Technicians open a hatch in the back of a serving robot to change its battery, and this part gives the hatch something firm to close on. The robot's skin there is flat, 3 mm thick ABS, with an opening 190 mm wide and 208 mm high and four 4 mm holes at the corners of a 208 × 204 mm rectangle round the same centre. The hatch is a 3 mm plate, 226 × 236 mm, laid on the outside and held by four 3.5 × 13 mm tapping screws. The battery must pass the opening freely. One per robot, 100 a year.

The skin alone is too thin to hold a tapping screw that is undone again and again. I back it with a frame of 8 mm ABS plate, bonded inside; ABS on ABS takes a solvent or structural glue and moves with the skin as it warms.

After 3 mm of hatch and 3 mm of skin, a 13 mm screw still has almost 7 mm left, twice its diameter, and the frame is just thicker than that, so no tip sticks out toward the battery. The pilot holes are 2.8 mm, drilled after the outline is routed; a laser would melt ABS this thick and give off poisonous fumes, hydrogen cyanide among them.

The inside matches the skin's opening at 190 × 208 mm. The outside is 226 × 232 mm, so the side bars are 18 mm wide with the screws on their middle line. The bars also stiffen the cut edge. Screws in plastic do wear; a stripped hole means a thicker screw.

The model, in CadQuery:

```python
"""Hatch frame."""

import cadquery as cq

HATCH_W = 226
HATCH_H = 236
HATCH_OPENING, HATCH_SCREWS, HATCH_FRAME_T, HATCH_PILOT = (190, 208), (208, 204), 8, 2.8

opening = (
    cq.Workplane("XY")
    .rect(*HATCH_OPENING)
    .extrude(HATCH_FRAME_T)
    .edges("|Z")
    .fillet(8)
)

frame = (
    cq.Workplane("XY")
    .rect(HATCH_W, HATCH_H - 4)
    .extrude(HATCH_FRAME_T)
    .edges("|Z")
    .fillet(10)
    .cut(opening)
    .faces(">Z")
    .workplane(origin=(0, 0, HATCH_FRAME_T))
    .rect(*HATCH_SCREWS, forConstruction=True)
    .vertices()
    .hole(HATCH_PILOT)
)

result = frame
```
